- Top and sides of a 300 mm round robot vacuum; houses its lift-out bin. Datum: body axis, floor z = 0, front +y; mm.
- Base: rim radius 149.6 at z 26, with an upstand of radius 148.4, 2.5 high. Five 2.9 screws from towers at z 60: (0, 136), (±136, -15), (±73, -117).
- Bin: cover 136.8 × 116.8 about (0, -48), down to z 63.5; body 134.1 × 114.1, bottom z 22, stepped to z 47.2 behind y -29.4, 96.8 wide. Side beads at (±67.9, -34, 42.8). Seals lift it with 4 N.
- Seals and screw heads below the bin: 78 × 33 at (0, -10); 44 round at (0, -75). Blower top z 44.5.
- Lid pegs 10 × 4.6 at (±89, 69), (±89, -65): rest at z 71.5, catch at z 66.5.
- Button frame 39 × 46 at (0, 82), foot z 65.2; screws (±26, 88), through lugs 1.6 thick that meet the shell at z 66.8.
- Socket frame 44 × 22, right side, z 39.7, turned 8°. Its plate, 48 wide and 2 thick, has its outer face 143 from the axis and its top edge, to be held, at z 52.7.
- 2 l/s of air leaves rearward.
- 50,000 a year.

Skin, bin well, lid sockets and screw bosses all have to line up, so I mould them as one ABS piece. It parts at its lower edge, and only the rear grille needs a slide.

The skin is 2.5 mm thick and the well 2 mm. At the foot, a recess of radius 148.8 slips over the base's upstand with 0.4 mm to spare.

The well is 138 × 118 mm, and its floor steps up to z 47 over the blower. Openings of 83 × 36 mm and 50 mm let the seals and screw heads through.

Two tongues cut from the well's side walls click over the bin's beads. Each bends 0.6 mm over 24.5 mm, so a 2 mm wall strains by 1.5 × 2 × 0.6 / 24.5² = 0.3 %, which ABS can repeat for years.

Twenty slots, 1.6 mm high, open about 395 mm² at the rear, so 2 l/s leaves at 5 m/s. Hollows before and behind the well let fingertips reach the bin.

The part in FreeCAD (millimetres):

```python
"""Upper shell."""

import math
import FreeCAD as App
import Part
from FreeCAD import Vector

WALL = 2.5  # base plate and upper shell
THIN = 1.6  # ribs, and the lugs of the button's frame
DRAFT, FINE_DRAFT, PIN_DRAFT = 1.0, 0.6, 0.55
SHUT_DRAFT = 3  # of the edges of windows in which the mould's halves shut on each other
SLACK = 0.3
USUAL_PILOT, USUAL_BOSS = 2.0, 5.8
LARGE_PILOT, LARGE_BOSS = 2.3, 6.4
BODY_R, HEIGHT = 150, 80
BELLY, SEAM = 11, 26  # heights of the underside, and of the joint between base and shell
LAP_R, LAP_H, LAP_PLAY = 148.4, 2.5, 0.8  # the base's tongue inside the shell
SHOULDER_R, SHOULDER_Z, SHOULDER_ROUND = 147.4, 74.6, 6
CREST_R, CREST_Z = 136.5, 76.4
DECK_R, DECK_Z, DOME_R = 129.5, 77.5, 2050
CASE_SCREWS = [(0, 136), (136, -15), (-136, -15), (73, -117), (-73, -117)]
TOWER_Z = 60
DECK_RIBS, DECK_RIB_Z = [((0, 22), (150, 22)), ((70, -35), (150, -35)), ((62, 11), (62, 140)), ((70, -92), (120, -92))], 68.5
GRILLE_Z, GRILLE_H, GRILLE_W, GRILLE_TOP_W, GRILLE_SINK = 49.5, 31, 105, 82, 0.5
SLOT_H, SLOT_PITCH, SLOT_START, SLOT_BAR = 1.6, 5.4, 7.5, 4
SLOT_ENDS = [(24.5, 41.5), (22.5, 37.5), (20, 34)]  # from the middle row outward
LID_R = 128
GROOVE_DEPTH = 1.4
GROOVE_ROUND = 0.6  # of its valley: a quarter of the wall
GROOVE = [((57, 129), (53, 130), (47.5, 131)), ((49, 102), (45, 103), (40.5, 104)), ((41, 76), (37.5, 77), (33.5, 78)),
          ((29.5, 45), (26, 47.5), (22.5, 50)), ((20, 28), (16.5, 34), (14.5, 38)), ((10.5, 20.5), (8.5, 29.5), (7.5, 34)),
          ((0, 18), (0, 28), (0, 32.5))]
SOCKETS = [(x, y) for x in (-89, 89) for y in (-65, 69)]
DISH_FLOOR_D, DISH_SLOPE, DISH_Z = 12.5, 42, 71.5
PEG_W = 10
PEG_T = 4.6
PEG_TIP = 64.5
SOCKET_END = 66.5
NOTCH_Y, NOTCH_FRONT, NOTCH_R, NOTCH_Z = -121, -114, 24, 69  # finger notch under the lid's tab
BUTTON_Y, BUTTON_NOSE, BUTTON_TAIL = 83, 104.5, 59.5
BUTTON_NOSE_R, BUTTON_CORNER_R, BUTTON_TAIL_R, BUTTON_SPREAD = 45, 9, 9.5, 21.5
BEZEL_Z = 65.2
KEY_Z = 64
BUTTON_SCREWS = [(-26, BUTTON_Y + 5), (26, BUTTON_Y + 5)]
WELL_W, WELL_L, WELL_CORNER, WELL_Y, WELL_Z, WELL_T = 138, 118, 11, -48, 22, 2
WELL_COVE = WELL_T / 2
HUMP_W, HUMP_FRONT, HUMP_Z = 95.6, -30, 47  # the well steps over the blower
SCOOP_R, SCOOPS = 30, [(1, 13.5), (-94.5, 10.5)]  # middle and depth of the front and the rear finger scoop
TONGUE_Y, TONGUE_W, TONGUE_SLIT, TONGUE_ROOT, TONGUE_END = -34, 15, 1.5, 68, 41.5  # tongue and slit are this wide at the root
NOSE_W = 12
NOSE_X = 67.25
NOSE_Z = 43.5
DETENT_RAMP = 50
MOUTH_W = 73
MOUTH_Y = -6
FAN_Y = -75
INLET_D = 32
PANEL_TURN = 8
PANEL_R = 143
PANEL_T = 2
PANEL_W = 48
FRAME_W, FRAME_H, FRAME_Z = 44, 22, 39.7
PANEL_TOP = FRAME_Z + FRAME_H / 2 + 2
PANEL_FORKS = [(PANEL_R - 1, y) for y in (-PANEL_W / 3, PANEL_W / 3)]
CENTRE = [(0, 0)]
ORIGIN, UP = Vector(0, 0, 0), Vector(0, 0, 1)


def lean(height, angle=DRAFT):
    """How far a drafted wall moves in over its height."""
    return abs(height) * math.tan(math.radians(angle))


def oblong(w, h, r, x, y, z):
    """A rectangular wire about (x, y, z), with its corners rounded by r."""
    a, b = w / 2 - r, h / 2 - r
    corners = [Vector(x + a, y + b, z), Vector(x - a, y + b, z), Vector(x - a, y - b, z), Vector(x + a, y - b, z)]
    if not r:
        return Part.makePolygon(corners + corners[:1])
    arcs = [Part.makeCircle(r, c, UP, 90 * k, 90 * k + 90) for k, c in enumerate(corners)]
    edges = []
    for arc, after in zip(arcs, arcs[1:] + arcs[:1]):
        edges += [arc, Part.makeLine(arc.valueAt(arc.LastParameter), after.valueAt(after.FirstParameter))]
    return Part.Wire(edges)


def polygon(corners):
    """A closed wire through corners (point, r), each rounded by its r."""
    spans = []
    for k, (p, r) in enumerate(corners):
        if not r:
            spans.append([p])
            continue
        a = (corners[k - 1][0] - p).normalize()
        b = (corners[(k + 1) % len(corners)][0] - p).normalize()
        half = a.getAngle(b) / 2
        reach = r / math.tan(half)
        spans.append([p + a * reach, p + (a + b).normalize() * (r / math.sin(half) - r), p + b * reach])
    edges = []
    for k, span in enumerate(spans):
        edges.append(Part.makeLine(spans[k - 1][-1], span[0]))
        if len(span) == 3:
            edges.append(Part.Arc(*span).toShape())
    return Part.Wire(edges)


def prism(w, h, r, places, z0, z1, draft=DRAFT):
    """Blocks w by h with corners of radius r from z0 to z1, narrowing on the way."""
    d = lean(z1 - z0, draft)
    return [Part.makeLoft([oblong(w, h, r, x, y, z0), oblong(w - 2 * d, h - 2 * d, r - d if r else 0, x, y, z1)], True, True)
            for x, y in places]


def edges_at(body, z):
    """The edges that lie level at the height z."""
    return [e for e in body.Edges
            if all(abs(e.valueAt(e.FirstParameter + k * (e.LastParameter - e.FirstParameter)).z - z) < 0.001
                   for k in (0, 0.3, 0.7, 1))]


def posts(places, d, root, tip, draft=FINE_DRAFT):
    """Round posts that are d across at their tips."""
    height, way = abs(tip - root), Vector(0, 0, 1 if tip > root else -1)
    if draft:
        return [Part.makeCone(d / 2 + lean(height, draft), d / 2, height, Vector(x, y, root), way) for x, y in places]
    return [Part.makeCylinder(d / 2, height, Vector(x, y, root), way) for x, y in places]


def pilots(places, pilot, mouth, end):
    """Drafted holes for thread-forming screws, with their nominal size halfway down."""
    return posts(places, pilot - lean(end - mouth, PIN_DRAFT), mouth, end, PIN_DRAFT)


def deck_z(r, lift=0.0):
    """Height of the deck's dome, or of a face that lies lift above it."""
    return DECK_Z - DOME_R + math.sqrt((DOME_R + lift) ** 2 - r ** 2)


def dome(lift):
    """All that lies under the deck's dome, raised by lift."""
    ball = Part.makeSphere(DOME_R + lift).rotated(ORIGIN, Vector(0, 1, 0), 90)
    return ball.translated(Vector(0, 0, DECK_Z - DOME_R))


def v_groove(lift, reach):
    """The wedge that runs round the button's island, its edges in the dome at lift, out to the radius reach."""
    rows = GROOVE + [[(-x, y) for x, y in row] for row in GROOVE[-2::-1]]
    steps = [0.0]
    for a, b in zip(rows, rows[1:]):
        steps.append(steps[-1] + math.dist(a[1], b[1]))
    curves = []
    for k, sink in enumerate((0, GROOVE_DEPTH, 0)):
        curve = Part.BSplineCurve()
        curve.interpolate(Points=[Vector(*row[k], deck_z(math.hypot(*row[k]), lift) - sink) for row in rows], Parameters=steps)
        curves.append(curve)
    sections = []
    for k in range(31):
        outer, valley, inner = (c.value(steps[-1] * k / 30) for c in curves)
        sections.append(polygon([(valley + (outer - valley) * 1.5, 0), (valley, GROOVE_ROUND), (valley + (inner - valley) * 1.5, 0)]))
    wedge = Part.makeLoft(sections, True, False, False, 8)
    return wedge.common(posts(CENTRE, 2 * reach, HEIGHT + 2, SEAM, 0)[0])


def button_plan(grow, z):
    """The bezel's shield shape."""
    spread = math.radians(BUTTON_SPREAD)
    nose_r, corner_r, tail_r = BUTTON_NOSE_R + grow, BUTTON_CORNER_R + grow, BUTTON_TAIL_R + grow
    nose = Vector(0, BUTTON_NOSE - BUTTON_NOSE_R, z)
    tail = Vector(0, BUTTON_TAIL + BUTTON_TAIL_R, z)
    # The corner's centre lies corner_r inside both the straight side and the nose's arc
    rise = tail.y + (corner_r - tail_r) / math.sin(spread) - nose.y
    run = math.sqrt((nose_r - corner_r) ** 2 - (rise * math.sin(spread)) ** 2) - rise * math.cos(spread)
    corner = nose + Vector(run * math.sin(spread), rise + run * math.cos(spread), 0)
    side = Vector(math.cos(spread), -math.sin(spread), 0)
    out = (corner - nose).normalize()
    right = [tail + side * tail_r, corner + side * corner_r, corner + (side + out).normalize() * corner_r, nose + out * nose_r]
    left = [Vector(-p.x, p.y, p.z) for p in right]
    return Part.Face(Part.Wire([
        Part.Arc(left[0], tail - Vector(0, tail_r, 0), right[0]).toShape(),
        Part.makeLine(right[0], right[1]),
        Part.Arc(right[1], right[2], right[3]).toShape(),
        Part.Arc(right[3], nose + Vector(0, nose_r, 0), left[3]).toShape(),
        Part.Arc(left[3], left[2], left[1]).toShape(),
        Part.makeLine(left[1], left[0]),
    ]))


def well_plan(grow=0.0):
    """Width, length, corner radius and place of the well."""
    return WELL_W + 2 * grow, WELL_L + 2 * grow, WELL_CORNER + grow, [(0, WELL_Y)]


def hump(grow, top, r):
    """The step in the well's floor, open to the rear; r rounds its upper edge."""
    body = prism(HUMP_W + 2 * grow, WELL_L + 2 * grow, 9 + grow, [(0, HUMP_FRONT - WELL_L / 2)], WELL_Z - 3, top)[0]
    return body.makeFillet(r, edges_at(body, top))


def shell_skin(inset=0.0, bottom=SEAM):
    """The shell's outer body, or the one that lies inset within it."""
    foot = BODY_R - inset + (SEAM - bottom) * (BODY_R - SHOULDER_R) / (SHOULDER_Z - SEAM)
    dip_r = 2 * DECK_R - CREST_R + inset * 0.1  # the rim's inner slope runs on under the deck
    dip_z = 2 * deck_z(DECK_R) - CREST_Z - inset
    profile = polygon([
        (Vector(0, 0, dip_z), 0),
        (Vector(dip_r, 0, dip_z), 0),
        (Vector(CREST_R + inset * 0.1, 0, CREST_Z - inset), 4 - inset),
        (Vector(SHOULDER_R - inset * 0.95, 0, SHOULDER_Z - inset * 0.85), SHOULDER_ROUND - inset),
        (Vector(foot, 0, bottom), 0),
        (Vector(0, 0, bottom), 0),
    ])
    body = Part.Face(profile).revolve(ORIGIN, UP, 360)
    deck = Part.makeCylinder(DECK_R + 3, HEIGHT + 2 - TOWER_Z, Vector(0, 0, TOWER_Z)).common(dome(-inset))
    return body.fuse(deck)


def bowl(y, z, r, grow):
    """The foot of a ball of radius r whose lowest point is at (0, y, z)."""
    top = HEIGHT - 1
    rim = math.degrees(math.asin((top - z - r) / (r + grow)))
    ball = Part.makeSphere(r + grow, ORIGIN, UP, -90, rim, 360)
    return ball.rotated(ORIGIN, UP, 90).translated(Vector(0, y, z + r))


def finger_hollows(grow=0.0):
    """The scoops before and behind the bin, and the notch under the lid's tab."""
    low, high = NOTCH_Z - 30, HEIGHT + 5
    front = [(NOTCH_FRONT + grow + 0.1 * (z - NOTCH_Z), z) for z in (low, high)]
    corners = [Vector(-50, y, z) for y, z in front + [(-BODY_R - 10, high), (-BODY_R - 10, low)]]
    behind = Part.Face(Part.makePolygon(corners + corners[:1])).extrude(Vector(100, 0, 0))
    notch = bowl(NOTCH_Y, NOTCH_Z, NOTCH_R, grow).common(behind)
    return [bowl(y, deck_z(y) - depth, SCOOP_R, grow) for y, depth in SCOOPS] + [notch]


def slot(a, b, y, z):
    """The outline of a slot from x = a to x = b."""
    r = SLOT_H / 2
    return Part.Wire([
        Part.Arc(Vector(b - r, y, z - r), Vector(b, y, z), Vector(b - r, y, z + r)).toShape(),
        Part.makeLine(Vector(b - r, y, z + r), Vector(a + r, y, z + r)),
        Part.Arc(Vector(a + r, y, z + r), Vector(a, y, z), Vector(a + r, y, z - r)).toShape(),
        Part.makeLine(Vector(a + r, y, z - r), Vector(b - r, y, z - r)),
    ])


def grille():
    """The sunk field with its dimples, and the slots, as tools that point in from the rear."""
    rear = -BODY_R - 1
    tip, top, half = GRILLE_W / 2, GRILLE_TOP_W / 2, GRILLE_H / 2
    rows = [(GRILLE_Z + k * SLOT_PITCH, *SLOT_ENDS[abs(k)]) for k in range(-2, 3)]
    corners = [(tip, 0), (top, half), (-top, half), (-tip, 0), (-top, -half), (top, -half)]
    field = Part.Face(polygon([(Vector(x, rear, GRILLE_Z + z), 2) for x, z in corners])).extrude(Vector(0, 20, 0))
    field = field.cut(shell_skin(GRILLE_SINK))
    dimples = Part.makeCompound([Part.makeCylinder(1, 20, Vector(s * x, rear, z), Vector(0, 1, 0))
                                 for z, _, end in rows for x in (3, end + SLOT_BAR) for s in (-1, 1)])
    dimples = dimples.cut(shell_skin(2 * GRILLE_SINK))
    slots = []
    for z, first, second in rows:
        for a, b in ((SLOT_START, first), (first + SLOT_BAR, second)):
            for wire in (slot(a, b, rear, z), slot(-b, -a, rear, z)):
                slots.append(Part.Face(wire).extrude(Vector(0, 14, 0)))
    return field, dimples, slots


def panel_frame(grow=0.0):
    """Outline of the socket panel's frame in (y, z, r); its sides lean, so that the shell slips over it."""
    low, high, half = FRAME_Z - FRAME_H / 2, FRAME_Z + FRAME_H / 2 + grow, FRAME_W / 2 + grow
    top = half - lean(FRAME_H, 2)
    return [(-half, low - grow, 0), (half, low - grow, 0), (top, high, 3 + grow), (-top, high, 3 + grow)]


def panel_notch():
    corners = panel_frame(0.25)
    corners[:2] = [(y + math.copysign(lean(4, 2), y), z - 4, r) for y, z, r in corners[:2]]
    outline = polygon([(Vector(PANEL_R - 1, y, z), r) for y, z, r in corners])
    return Part.Face(outline).extrude(Vector(10, 0, 0)).rotated(ORIGIN, UP, PANEL_TURN)


def tongue_slots(end=TONGUE_END):
    """The slot under each tapered tongue of the well, and the slits beside it. The slot's inner side runs up to the nose's tip."""
    foot, deep = WELL_Z - WELL_T - 1, 4
    places = [(s * (NOSE_X + lean(TONGUE_ROOT - NOSE_Z, SHUT_DRAFT) + deep / 2), TONGUE_Y) for s in (-1, 1)]
    spread = 2 * lean(TONGUE_ROOT - foot, SHUT_DRAFT)
    slots = prism(deep + spread, TONGUE_W + 2 * TONGUE_SLIT + spread, 0, places, foot, TONGUE_ROOT, SHUT_DRAFT)
    return Part.makeCompound(slots).cut(prism(3 * deep, TONGUE_W, 0, places, TONGUE_ROOT, end, SHUT_DRAFT))


def ramp_z(x):
    """Height of the slope on which a tongue's nose and the bin's bead meet."""
    return NOSE_Z - lean(1, DETENT_RAMP) * (x - NOSE_X)


def side_ramps(profile, y, width):
    """A profile (x, z) on both sides."""
    ramps = []
    for s in (-1, 1):
        corners = [Vector(s * x, y - width / 2, z) for x, z in profile]
        ramps.append(Part.Face(Part.makePolygon(corners + corners[:1])).extrude(Vector(0, width, 0)))
    return ramps


shell = shell_skin().cut(shell_skin(WALL, SEAM - 1))
shell = shell.cut(posts(CENTRE, 2 * LAP_R + LAP_PLAY, SEAM, SEAM + LAP_H + SLACK, 2))

# What hangs under the deck: first the well, rounded at its root and its foot.
casing = prism(*well_plan(WELL_T), HEIGHT, WELL_Z - WELL_T)[0]
casing = casing.makeFillet(WELL_COVE + WELL_T, edges_at(casing, WELL_Z - WELL_T))
shell = shell.fuse(casing.common(dome(-WALL / 2)))
root = []
for e in shell.Edges:
    middle = e.valueAt((e.FirstParameter + e.LastParameter) / 2)
    r = math.hypot(middle.x, middle.y)
    if r < DECK_R - 2 and abs(middle.z - deck_z(r, -WALL)) < 0.01:
        root.append(e)
shell = shell.makeFillet(WELL_COVE, root)

ribs = []
for (x0, y0), (x1, y1) in DECK_RIBS:
    places = [(s * (x0 + x1) / 2, (y0 + y1) / 2) for s in (-1, 1)]
    ribs += prism(x1 - x0 + THIN, y1 - y0 + THIN, 0, places, HEIGHT, DECK_RIB_Z, FINE_DRAFT)
ribs = ribs[0].fuse(ribs[1:]).removeSplitter()
# Two forks take the socket panel's upper edge
forks = Part.makeCompound(prism(16, 2, 0, PANEL_FORKS, HEIGHT, PANEL_TOP - 4, FINE_DRAFT))
forks = forks.cut(prism(PANEL_T + 1.2, PANEL_W, 0, [(PANEL_R - PANEL_T / 2, 0)], PANEL_TOP - 4, PANEL_TOP + 0.4, 6))
forks = forks.rotated(ORIGIN, UP, PANEL_TURN)
under, *others = finger_hollows(WELL_T)
for body in others + [v_groove(-WALL, DECK_R - 1), ribs, forks]:
    under = under.fuse(body)
shell = shell.fuse(under.common(shell_skin(WALL / 2, BELLY)))

socket_root = deck_z(math.hypot(*SOCKETS[0]), -WALL / 2)
shell = shell.fuse(posts(SOCKETS, DISH_FLOOR_D + 2, socket_root, DISH_Z - 2, DISH_SLOPE))
shell = shell.fuse(prism(PEG_W + 3.2, PEG_T + 3.2, 3.2, SOCKETS, DISH_Z, SOCKET_END))
shell = shell.fuse(posts(CASE_SCREWS, LARGE_BOSS, CREST_Z - WALL + 0.3, TOWER_Z))
shell = shell.fuse(posts(BUTTON_SCREWS, USUAL_BOSS, deck_z(math.hypot(*BUTTON_SCREWS[0]), -WALL / 2), BEZEL_Z + THIN))

# The bin's well, stepped over the blower, with openings for the mouth and the blower's inlet.
well = prism(*well_plan(), HEIGHT, WELL_Z)[0].cut(hump(0, HUMP_Z, WELL_COVE + WELL_T))
step = [e for e in well.Edges  # where the hump meets the rear wall
        if e.CenterOfMass.y < WELL_Y - WELL_L / 2 + 3 and abs(e.CenterOfMass.x) < HUMP_W / 2 + 1
        and WELL_Z + 1 < e.CenterOfMass.z < HUMP_Z + 1]
well = well.makeFillet(WELL_COVE, step + edges_at(well, WELL_Z))
shell = shell.cut(well)
tunnel = hump(-WELL_T, HUMP_Z - WELL_T, WELL_COVE).common(prism(*well_plan(WELL_T + 1), HEIGHT, BELLY)[0])
shell = shell.cut(tunnel)
shell = shell.cut(posts([(0, FAN_Y)], INLET_D + 18, HUMP_Z, HUMP_Z - WELL_T, 0))
# The opening in the well's floor that clears the mouth and its screws
shell = shell.cut(prism(MOUTH_W + 10, 36, 5, [(0, MOUTH_Y - 4)], WELL_Z, WELL_Z - WELL_T, 0))
shell = shell.cut(tongue_slots())
back = NOSE_X + 1.5
shell = shell.fuse(side_ramps([(back, ramp_z(back)), (NOSE_X, NOSE_Z), (NOSE_X, NOSE_Z + 0.5), (back, NOSE_Z + 3.5)],
                              TONGUE_Y, NOSE_W))

# The deck: finger hollows, V groove, the lid's sockets and the opening for the bezel.
for hollow in finger_hollows():
    shell = shell.cut(hollow)
shell = shell.cut(v_groove(0, LID_R + 0.3))
shell = shell.cut(posts(SOCKETS, DISH_FLOOR_D, DECK_Z, DISH_Z, DISH_SLOPE))
shell = shell.cut(prism(PEG_W, PEG_T + 0.5, 0.5, SOCKETS, DISH_Z, PEG_TIP, 0))
shell = shell.cut(button_plan(0.25, HEIGHT).extrude(Vector(0, 0, BEZEL_Z + 4 - HEIGHT)))
shell = shell.cut(pilots(CASE_SCREWS, LARGE_PILOT, TOWER_Z, TOWER_Z + 13))
shell = shell.cut(pilots(BUTTON_SCREWS, USUAL_PILOT, BEZEL_Z, KEY_Z + 9.2))

# The wall: the grille at the rear, and a notch for the socket panel.
for tool in grille():
    shell = shell.cut(tool)
shell = shell.cut(panel_notch())

result = shell.removeSplitter()
Part.show(result)
```
